An agitator's gearmotor rides on its shaft and is kept from turning by one steel post on the hopper's end wall. The post alone would tear at the thin wall; this part goes at its root.

- Wall: flat steel plate, 10 mm thick.
- Post: 70 mm round bar, square to the wall. Its axis lies 170 mm across and 360 mm up from the agitator's axis.
- The gearmotor pushes sideways on the post, 262 mm from the wall. Peak torque is 2,700 N m, and it comes in jerks.
- A round cover, 562 mm across and centred on the agitator, must come off freely.
- Twelve a year, under wet concrete splashes.

The post stands 398 mm from the agitator's axis, so 2,700 N m becomes 6.8 kN. At 262 mm from the wall that is a moment of 1.8 kN m.

Welded round the bare post, it would load the seam with about 460 N/mm. A ring of 200 mm diameter brings the line load on the wall down to about 57 N/mm, as it falls with the square of the diameter.

The ring is 20 mm thick, twice the wall, so that it passes the moment outward and doesn't just bend with the wall. It is laser cut from S355. The bore is 70.4 mm, a slip fit for the bar, which is welded to the ring.

The outer edge ends 17 mm short of the cover, which leaves room for the weld.

The model, in OpenSCAD:

```openscad
// Torque post foot. Spreads the post's moment over the end wall.
//
// Drawn lying flat: the origin is on the post's axis at the wall's face, and z points out along the post.

$fn = 192;

TORQUE_POST_D = 70;
TORQUE_FOOT_D = 200;
TORQUE_FOOT_T = 20;

module annulus(d, bore) {
    difference() {
        circle(d = d);
        circle(d = bore);
    }
}

linear_extrude(TORQUE_FOOT_T)
    annulus(TORQUE_FOOT_D, TORQUE_POST_D + 0.4);
```
